Locate a 5.5 kg battery in a solar panel robot that works on 20 degree slopes, so that a user can lower it in blind through a hatch. The battery is 100 mm long (fore and aft), 200 wide and 130 high. Datum is the tray floor under its middle. The hatch opening, 106 × 224 mm, is centred above, its underside 150.5 mm up. M5 screws come through the tray 60 mm ahead and behind, 88 mm to each side. Gearboxes stand at both sides, their inner ends 109 mm from the middle and up to 99 mm high; the tray's rear wall is 74 mm behind. A 25 mm strap holds the battery down; the grip on top takes up the middle, from 60 mm left to 20 mm right. Spray gets in and drains away. 200 a year.

A battery lowered blind must find its own way, so every wall flares outward at 25 degrees. At their tops the walls open wider than the hatch, and a battery that passes the hatch can't land on an edge.

The cradle is one piece of 2.5 mm 5052 aluminium, laser-cut and folded, with 1 mm of play round the battery. The front and rear walls are 150 mm long and 54 mm high. The side tabs are only 40 mm wide but 130 mm high, so they catch the battery early. They stay upright to 102 mm, 5.5 mm clear of the gearboxes, and flare only above them.

Four ears carry the M5 holes outside the walls, where nuts can be reached with the battery out. They end 70 mm from the middle, before the tray's rear wall. Slots for the strap lie 45 mm right of the middle, which keeps it off the grip. They sit 46 mm up, in the flares: to hold, the strap must turn back round each wall, and between the upright parts its two inner layers, 1.5 mm thick each, would need 3 mm where the battery leaves 2 mm in all. At the slots the flares stand over 4 mm off a centred battery at each end, so the strap loops round the 6 mm of wall above them and stays clear of the battery. The front and rear walls flare from 36 mm up, which puts the slots 8 mm above the fold, far enough to keep their shape when it is made.

The part in CadQuery (millimetres):

```python
"""Battery cradle."""

from math import cos, radians, sin, tan
import cadquery as cq

SIDES = -1, 1
CLEAR = {3: 3.4, 4: 4.5, 5: 5.5, 6: 6.6}
TRAY_T = 2.5
BATTERY_SIZE = (100, 200, 130)
CRADLE_PLAY, CRADLE_WALL_Y, CRADLE_TAB, CRADLE_BOLT, CRADLE_EAR = 1, 75, 40, (60, 88), 20
CRADLE_WALL_H, CRADLE_TAB_H, CRADLE_FLARE = (36, 54), (102, 130), 25  # straight part and top; the flares open wider than the hatch's opening
STRAP_Y = 45
STRAP_W = 25
STRAP_SLOT_Z = 46  # in the flares, where the strap can turn back between wall and battery


def strip(side, t):
    """The section of a folded sheet: its outer face runs down one side, across the floor and up the other; the inner radius is t."""
    top, knee, foot = side
    flare = radians(CRADLE_FLARE)
    inner = [
        (top[0] - t * cos(flare), top[1] + t * sin(flare)),
        (knee[0] - t, knee[1] + t * tan(flare / 2)),
        (foot[0] - t, foot[1] + t),
    ]
    points = [(-u, z) for u, z in side] + side[::-1] + inner + [(-u, z) for u, z in inner[::-1]]
    sketch = cq.Sketch().polygon([*points, points[0]])
    for (u, z), radius in ((knee, t), (inner[1], 2 * t), (foot, 2 * t), (inner[2], t)):
        for s in SIDES:
            sketch = sketch.reset().vertices(cq.NearestToPointSelector((s * u, z, 0))).fillet(radius)
    return sketch.reset()


def flared_wall(inside, heights):
    """Top, knee and foot of a cradle wall's outer face."""
    foot, (knee, top) = inside / 2 + CRADLE_PLAY + TRAY_T, heights
    return [(foot + (top - knee) * tan(radians(CRADLE_FLARE)), top), (foot, knee), (foot, 0)]


wall, tab, relief = flared_wall(BATTERY_SIZE[0], CRADLE_WALL_H), flared_wall(BATTERY_SIZE[1], CRADLE_TAB_H), 3
x = wall[0][0]

ears = (
    cq.Workplane("XY")
    .pushPoints([(0, s * CRADLE_BOLT[1]) for s in SIDES])
    .box(2 * CRADLE_BOLT[0] + CRADLE_EAR, CRADLE_EAR, TRAY_T, centered=(True, True, False))
    .edges("|Z")
    .fillet(4)
)
cradle = (
    cq.Workplane("XY")
    .box(2 * (wall[-1][0] - 2 * TRAY_T - relief), 2 * CRADLE_BOLT[1], TRAY_T, centered=(True, True, False))
    .union(ears)
    .faces(">Z")
    .workplane(origin=(0, 0, 0))
    .rect(2 * CRADLE_BOLT[0], 2 * CRADLE_BOLT[1], forConstruction=True)
    .vertices()
    .hole(CLEAR[5])
)
for plane, side, half in (("XZ", wall, CRADLE_WALL_Y), ("YZ", tab, CRADLE_TAB / 2)):
    cradle = cradle.union(cq.Workplane(plane).placeSketch(strip(side, TRAY_T)).extrude(half, both=True))

strap_slot = (
    cq.Workplane("YZ")
    .center(STRAP_Y, STRAP_SLOT_Z)
    .slot2D(STRAP_W + 1 + 4, 4)
    .extrude(x, both=True)
)

result = cradle.cut(strap_slot)
```
